- Carries all lenses of a microscope objective and slides 2 mm rearward when the nose is pushed. Datum: the shim's rear face, at rest.
- Mount barrel: 16.5 mm brass bore, 0.7 to 27.9 mm behind; 15.6 mm lip bore, 0.4 to 1.4 mm ahead.
- Shim: 15.05 mm bore, 0.4 mm thick, the middle one of a graded set.
- Nose cap: thread 13 x 0.5 mm, 6.2 to 8.6 mm ahead; 13.5 mm register; end face 4.2 mm ahead.
- Lens cells: 10.99 mm outside, from 9.4 mm ahead; one loose cell, 10.7 mm.
- Three M1.6 x 2 screws, 120 degrees apart, 2.6 mm ahead, push the loose cell.
- Locking ring: 12 x 0.5 mm, 20.6 to 24.1 mm behind.
- Guide screw: 1.5 mm point, 13.1 mm behind, reaching 6.8 mm radius.
- Spring: 14.2 mm inside, starts 21.9 mm behind.
- Rear stop: 26.6 mm behind; 100 N.
- 20,000 a year.

Lens centring depends on the bore running true to the sliding surface, so both are turned in one chucking from C360 brass. The lands are lapped to 16.485 mm, for 0.015 mm of play in the mount barrel. The 11 mm bore is honed, for 0.01 mm of play on the 10.99 mm cells.

Between the lands the barrel is waisted to 15.5 mm. The guide slot is milled there, so its edges never touch the mount's bore. The slot is 1.6 mm wide and 4.5 mm long: the point, the 2 mm travel and 0.5 mm spare at each end. Its floor leaves 1 mm of wall.

The neck is 15 mm outside, which gives the three screws 2 mm of wall to tap and clears the lip. A 13.6 mm spigot at the rear centres the spring and ends 24.6 mm behind the datum, so with the 0.4 mm shim it meets the rear stop after exactly 2 mm.

The model, in FreeCAD:

```python
"""Inner barrel.

It lies about z, its front end on z = 0 and its rear toward +z. The brief's datum, the shim's rear face, is at z = 9.4.
A name in _AT is a distance behind the objective's tip, which is at z = -4.5 (BARREL_AT ahead of the barrel).
"""

import FreeCAD as App
import Part
from FreeCAD import Vector

STROKE = 2
RELIEF, RELIEF_DEPTH, UNDERCUT = 1.1, 0.4, 0.2  # run-outs of the threads on shafts and in bores
LAPPED = 0.015
FIT = 0.02
EDGE, LEAD = 0.15, 0.35  # chamfers of plain edges and of threads
MOUTH, MOUTH_L = 0.5, 1  # lead-in cone of the cell bore, as wide as the thread core behind it
GUIDE_D = 16.5
LIP_AT = 13.5
SPRING_AT = 35.8
SPRING_L = 8.5
SPIGOT_D, SPIGOT_L = 13.6, 3.8  # the barrel and the rear stop each centre the spring on a spigot this wide; the length is the rear stop's, whose end stops the barrel
STOP_AT = SPRING_AT + SPRING_L - SPIGOT_L
CAP_D = 15
CAP_L = 9.7
CAP_THREAD, REGISTER_D, REGISTER_L, REGISTER_LEAD = 13, 13.5, 1.5, 0.25
BARREL_AT, BARREL_D, CELL_BORE = 4.5, GUIDE_D - LAPPED, 11
BARREL_L = STOP_AT - STROKE - BARREL_AT
SHIM_T = 0.4
LAND_AT = LIP_AT + SHIM_T
WAIST_D, WAIST_AT, WAIST_L, WAIST_RAMP = 15.5, 19, 12, 1.5  # keeps the guide slot off the sliding lands
RING_THREAD = 12
RING_THREAD_L = 4.5
GUIDE_AT = 27
DOG_D = 1.5
SLOT_W, SLOT_FLOOR_R, SLOT_SPARE = 1.6, 6.5, 0.5  # the slot's ends stay clear of the screw with any shim
SLOT_L, SLOT_MIDDLE = DOG_D + STROKE + 2 * SLOT_SPARE, GUIDE_AT - BARREL_AT - STROKE / 2
SCREW_D = 1.6
CENTRING_AT, CENTRING_ANGLES = 11.3, (60, 180, 300)  # in the neck ahead of the sliding lands


def section(*corners):
    """A half section to revolve, from (diameter, z) corners."""
    points = [Vector(d / 2, 0, z) for d, z in corners]
    return Part.Face(Part.makePolygon(points + points[:1]))


def radial(r, z, angle=0):
    """A place at radius r, with its z pointing outward."""
    turn = App.Placement(Vector(0, 0, 0), App.Rotation(Vector(0, 0, 1), angle))
    return turn * App.Placement(Vector(r, 0, z), App.Rotation(Vector(0, 1, 0), 90))


def waist():
    """The (diameter, z) corners of the relief between the inner barrel's lands."""
    z0, z1 = WAIST_AT - BARREL_AT, WAIST_AT + WAIST_L - BARREL_AT
    return (BARREL_D, z0), (WAIST_D, z0 + WAIST_RAMP), (WAIST_D, z1 - WAIST_RAMP), (BARREL_D, z1)


def slot(length, width, height):
    """A round-ended slot along x, centred on the origin and rising from it."""
    x, r = (length - width) / 2, width / 2
    outline = Part.Wire([
        Part.LineSegment(Vector(-x, -r, 0), Vector(x, -r, 0)).toShape(),
        Part.Arc(Vector(x, -r, 0), Vector(x + r, 0, 0), Vector(x, r, 0)).toShape(),
        Part.LineSegment(Vector(x, r, 0), Vector(-x, r, 0)).toShape(),
        Part.Arc(Vector(-x, r, 0), Vector(-x - r, 0, 0), Vector(-x, -r, 0)).toShape(),
    ])
    return Part.Face(outline).extrude(Vector(0, 0, height))


neck, step, seat, tapped = CAP_L - BARREL_AT, LAND_AT - BARREL_AT, SPRING_AT - BARREL_AT, BARREL_L - RING_THREAD_L
register = neck - REGISTER_L
core_d, register_d, undercut_d = CAP_THREAD - 2 * RELIEF_DEPTH, REGISTER_D - FIT, RING_THREAD + UNDERCUT

profile = section(
    # front thread and its run-out
    (CELL_BORE, 0),
    (CAP_THREAD - 2 * LEAD, 0),
    (CAP_THREAD, LEAD),
    (CAP_THREAD, register - RELIEF),
    (core_d, register - RELIEF),
    (core_d, register),
    # register
    (register_d - 2 * REGISTER_LEAD, register),
    (register_d, register + REGISTER_LEAD),
    (register_d, neck),
    # neck
    (CAP_D - 2 * EDGE, neck),
    (CAP_D, neck + EDGE),
    (CAP_D, step),
    # sliding lands
    (BARREL_D - 2 * EDGE, step),
    (BARREL_D, step + EDGE),
    *waist(),
    (BARREL_D, seat - EDGE),
    (BARREL_D - 2 * EDGE, seat),
    # spigot
    (SPIGOT_D, seat),
    (SPIGOT_D, BARREL_L - LEAD),
    (SPIGOT_D - 2 * LEAD, BARREL_L),
    # rear thread, its run-out and the mouth of the cell bore
    (RING_THREAD, BARREL_L),
    (RING_THREAD, tapped),
    (undercut_d, tapped),
    (undercut_d, tapped - RELIEF),
    (CELL_BORE + MOUTH, tapped - RELIEF),
    (CELL_BORE, tapped - RELIEF - MOUTH_L),
)
barrel = profile.revolve(Vector(0, 0, 0), Vector(0, 0, 1), 360)

guide_slot = slot(SLOT_L, SLOT_W, GUIDE_D / 2)
guide_slot.Placement = radial(SLOT_FLOOR_R, SLOT_MIDDLE)
barrel = barrel.cut(guide_slot)

for angle in CENTRING_ANGLES:
    hole = Part.makeCylinder(SCREW_D / 2, CAP_D / 2)
    hole.Placement = radial(CAP_D / 4, CENTRING_AT - BARREL_AT, angle)
    barrel = barrel.cut(hole)

result = barrel
Part.show(result)
```
